Sizes in mm from the coil's centre line, the foot of the unit and the wall face.

- Job: encloses the air under a cooling coil and turns it back through an outlet in the wall plate, 91 x 81, centred 4 right at height 98.5. Holds a water pan; about 10 N in all.
- Above: a deck at height 180. A drawer front is screwed on at 73 left and 69 right, height 190, through the box's front into the deck's ears; between 67 left and 64.5 right the drawer must pass.
- Behind: M4 screws through the wall plate at 64 each side, height 52.5. A 3 foam seal on the plate is squeezed to 2, the height of a spacer on each screw; the plate's face is at 1.2.
- Pipes leave left, 10 and 21 from the wall face, at heights 162 and 144.
- Drain spigot: 10 across, 4.5 left, 25 from the wall face.
- A controller in front reaches back to 139 at heights 65 to 95 and needs 15 behind it for its plug.
- Room: 86 left, 76 right, 140 deep.
- Wet; 3,000 a year.

A plain rectangular box would leave the controller's plug no room and let water lie on a flat floor. So the front drops straight to height 120, then slopes back at 45° to a floor at height 30. The slope steers the air to the outlet, sheds water towards the drain and frees at least 25 mm behind the controller.

It is folded from 1 mm galvanised DX51D, which stands the wet. The side walls fold back from the slope; the other seams are closed with sealant. The box is 159 mm wide outside.

At the rear, short flanges hold clinch nuts for the two M4 screws, since nobody can reach inside. The rear edge stands 2 mm off the wall plate, where it sinks 1 mm into the foam.

At the front, two tabs rise to height 196 with 5.5 mm holes for the drawer's screws, and the space between them is open. A notch 36 mm high lets the pipes out on the left. The drain hole is a slot, 10.5 mm wide and 3 mm longer, so that the pan can slide back under the rear flanges.

CAD program (OpenSCAD, mm):

```openscad
// Cold box. The coil's centre line lies at x = 63, the wall face at y = 0 and the foot of the unit at z = 0; the front is toward -y.

$fn = 96;

SHEET = 1;
HEAVY = 1.2;
SEAM = 0.2;
FLOAT_HOLE = 5.5;
CLINCH_SHANK = 5.4;  // M4
SIDES = [-1, 1];
BACK_Y = -HEAVY;
COLD_X = 63;
BOX_SCREWS = [for (s = SIDES) [COLD_X + s * 64, 52.5]];
THIN_FOAM = 3;
SPACER_HEIGHT = 2;
DECK_Z = 180;
BOX_LEFT = -21;
BOX_RIGHT = 138;
BOX_Y = -139;
BOX_FOOT = 30;
BOX_KNEE = 120;
BOX_FLOOR_Y = BOX_Y + BOX_KNEE - BOX_FOOT;
BOX_REAR = BACK_Y - SPACER_HEIGHT;
LINING_Y = BACK_Y - THIN_FOAM;
EARS = [-4, 127.5];
EAR_TOP = DECK_Z + 16;
PIPE_NOTCH = [28, 36];
SPIGOT = 10;
DRAIN = [(BOX_LEFT + BOX_RIGHT) / 2, -25];
DRAWER_SCREWS = [for (x = [-10, 132]) [x, DECK_Z + 10]];
EVAPORATOR_Z = 153;

BEND = 2 * SHEET;  // outer radius of a fold
BEND_STEPS = 24;
eps = 0.01;

slope = [[BOX_Y, BOX_KNEE], [BOX_FLOOR_Y, BOX_FOOT]];
wall_end = BOX_REAR - 3;
low = BOX_SCREWS[0][1] - 6;
high = BOX_SCREWS[0][1] + 14;

function unit(v) = v / norm(v);
function left_of(v) = [-v[1], v[0]];

// Arc of radius r around the centre of the fold at b, on the way from a to c.
function fold(a, b, c, r) =
    let (
        u = unit(b - a),
        v = unit(c - b),
        turn = acos(u * v),
        centre = b - u * BEND * tan(turn / 2) + left_of(u) * BEND,
        first = atan2(-u[0], u[1])
    )
    [for (i = [0 : BEND_STEPS])
        let (angle = first + turn * i / BEND_STEPS)
        centre + r * [cos(angle), sin(angle)]];

// A folded strip, its metal to the left of the corners, which all turn left.
module bent(corners, start, end) {
    n = len(corners);
    first_left = left_of(unit(corners[1] - corners[0])) * SHEET;
    last_left = left_of(unit(corners[n - 1] - corners[n - 2])) * SHEET;
    outer = [
        corners[0],
        for (i = [1 : n - 2])
            each fold(corners[i - 1], corners[i], corners[i + 1], BEND),
        corners[n - 1]
    ];
    inner = [
        corners[0] + first_left,
        for (i = [1 : n - 2])
            each fold(corners[i - 1], corners[i], corners[i + 1], BEND - SHEET),
        corners[n - 1] + last_left
    ];
    translate([0, 0, start])
        linear_extrude(end - start)
            polygon(concat(outer, [for (i = [len(inner) - 1 : -1 : 0]) inner[i]]));
}

// A side wall, relieved above and below the screw flange.
module side_wall(x) {
    trim = BEND * sqrt(2);
    translate([x, 0, 0])
        rotate([90, 0, 90])
            linear_extrude(SHEET)
                difference() {
                    polygon([
                        [BOX_Y, DECK_Z],
                        [BOX_Y, BOX_KNEE + trim],
                        [BOX_FLOOR_Y + trim, BOX_FOOT],
                        [BOX_REAR, BOX_FOOT],
                        [BOX_REAR, DECK_Z]
                    ]);
                    translate([wall_end, low - 2])
                        square([BOX_REAR - wall_end + eps, high - low + 4]);
                }
}

// The sloping second leg of the folded front, and the two side walls, which are folded back from that slope.
module chute() {
    trough = [
        [BOX_LEFT, 4 * SHEET], [BOX_LEFT, 0],
        [BOX_RIGHT, 0], [BOX_RIGHT, 4 * SHEET]
    ];
    for (x = [BOX_LEFT, BOX_RIGHT - SHEET])
        side_wall(x);
    translate([0, BOX_Y, BOX_KNEE])
        rotate([45, 0, 0])
            bent(trough, 2 * SHEET - norm(slope[1] - slope[0]), -2 * SHEET);
}

// The front, slope and floor. The front and floor are wider, to shut the box's seams.
module front() {
    setback = BEND * tan(22.5);
    closing_x = BOX_LEFT + SHEET + SEAM;
    closing_width = BOX_RIGHT - BOX_LEFT - 2 * (SHEET + SEAM);
    difference() {
        union() {
            rotate([90, 0, 90])
                bent([[BOX_Y, EAR_TOP], slope[0], slope[1], [BOX_REAR, BOX_FOOT]],
                     BOX_LEFT + 2 * SHEET, BOX_RIGHT - 2 * SHEET);
            translate([closing_x, BOX_Y, BOX_KNEE + setback])
                cube([closing_width, SHEET, EAR_TOP - BOX_KNEE - setback]);
            translate([closing_x, BOX_FLOOR_Y + setback, BOX_FOOT])
                cube([closing_width, BOX_REAR - BOX_FLOOR_Y - setback, SHEET]);
        }
        translate([EARS[0], BOX_Y - eps, DECK_Z])
            cube([EARS[1] - EARS[0], SHEET + 2 * eps, EAR_TOP - DECK_Z + eps]);
    }
}

// Where the evaporator's pipes leave the cold box.
module pipe_notch() {
    y = LINING_Y - PIPE_NOTCH[0];
    translate([BOX_LEFT - eps, y, EVAPORATOR_Z - PIPE_NOTCH[1] / 2])
        cube([SHEET + THIN_FOAM + eps, BOX_REAR - y + eps, PIPE_NOTCH[1]]);
}

// A hole through a sheet whose front face is at y.
module screw_hole(at, y, d) {
    translate([at[0], y - eps, at[1]])
        rotate([-90, 0, 0])
            cylinder(d = d, h = SHEET + 2 * eps);
}

difference() {
    union() {
        chute();
        front();
        bent([[BOX_SCREWS[0][0] + 7, BOX_REAR], [BOX_LEFT, BOX_REAR], [BOX_LEFT, DRAIN[1]]], low, high);
        bent([[BOX_RIGHT, DRAIN[1]], [BOX_RIGHT, BOX_REAR], [BOX_SCREWS[1][0] - 7, BOX_REAR]], low, high);
    }
    pipe_notch();
    for (at = BOX_SCREWS)
        screw_hole(at, BOX_REAR - SHEET, CLINCH_SHANK);
    for (at = DRAWER_SCREWS)
        screw_hole(at, BOX_Y, FLOAT_HOLE);
    // the tray slides back under the flanges
    translate([DRAIN[0], DRAIN[1], BOX_FOOT - eps])
        linear_extrude(SHEET + 2 * eps)
            hull()
                for (y = [-3, 0])
                    translate([0, y])
                        circle(d = SPIGOT + 0.5);
}
```
